Ready-made leads with moulded plugs enter an electrical cabinet at its base. They must be gripped there, so that a tug doesn't reach the plugs inside, and they can't be threaded through holes.

Design the rigid part that holds one of two rubber liners, which close on the leads from below and above.
- Liner: 84 long, 10 thick, 8 high, its grooved edge at the split.
- Leads: up to Ø6.5, within ±37 of the middle, centred on the split. Nothing hard may touch them.
- Base: two M6 threads at ±54, in line with the leads' row.
- Room: 28 mm along the leads, between a mounting plate and the cabinet's wall; 40 mm in height for the whole clamp.
- 800 a year, indoors.

The leads have to be laid in sideways, so the clamp splits through their centres. Both halves can then be the same part, and two M6 screws through both close the clamp and fix it to the base.

Each half is milled from 6061-T6, 124 × 20 × 16, and anodised. A pocket 84.2 × 10.2 × 8 holds the liner on all four sides, so a tug can't drag it out. Its corners are drilled out at Ø4.5, because a milling cutter leaves them round and the liner's ends are square.

A window, 78 wide and 5 deep, is cut right through along the split. Closed, the two halves leave an opening 10 high round leads of 6.5, so only rubber touches them. Below the window the pocket's sides still stand 3 high along nearly the whole liner, and they are what holds it against a tug. The window is 6 shorter than the liner, but that adds little: the corner holes leave only 0.85 of metal bearing on the liner at each end. Two halves stand 32 high.

The model, in build123d:

```python
"""Cable clamp. One half; z = 0 is the split. Ready-made leads are laid in with their plugs on."""

from build123d import *

UP = (Align.CENTER, Align.CENTER, Align.MIN)
LEAD_IN = 0.5
CLEAR = {3: 3.4, 4: 4.5, 5: 5.5, 6: 6.6, 8: 9, 10: 11, 12: 13.5}  # ISO 273, medium


def corners(x, y):
    return [(x, y), (-x, y), (-x, -y), (x, -y)]


CLAMP_L, CLAMP_W, CLAMP_H, CLAMP_EDGE = 124, 20, 16, 1.5  # one of two equal halves
LINER_L = 84
LINER_H = 8
LINER_T = 10
LINER_POCKET, CLAMP_WINDOW = (LINER_L + 0.2, LINER_T + 0.2), (78, 5)  # the metal stays clear of the leads
LINER_CORNERS, LINER_CORNER_D = corners(LINER_POCKET[0] / 2, LINER_POCKET[1] / 2), 4.5  # drilled out, so that the pocket's ends hold the liner
CLAMP_SCREWS = [(-54, 0), (54, 0)]


def discs(spots, diameter, plane=Plane.XY):
    with BuildSketch(plane) as sketch:
        with Locations(*spots):
            Circle(diameter / 2)
    return sketch.sketch


with BuildPart() as clamp:
    Box(CLAMP_L, CLAMP_W, CLAMP_H, align=UP)
    chamfer(clamp.edges().group_by(Axis.Z)[-1], CLAMP_EDGE)
    with BuildSketch():
        Rectangle(*LINER_POCKET)
    extrude(amount=LINER_H, mode=Mode.SUBTRACT)
    chamfer(clamp.faces().sort_by(Axis.Z)[0].inner_wires()[0].edges(), LEAD_IN)
    extrude(discs(LINER_CORNERS, LINER_CORNER_D), LINER_H, mode=Mode.SUBTRACT)
    Box(CLAMP_WINDOW[0], CLAMP_W, CLAMP_WINDOW[1], align=UP, mode=Mode.SUBTRACT)
    extrude(discs(CLAMP_SCREWS, CLEAR[6]), CLAMP_H, mode=Mode.SUBTRACT)

result = clamp.part
```
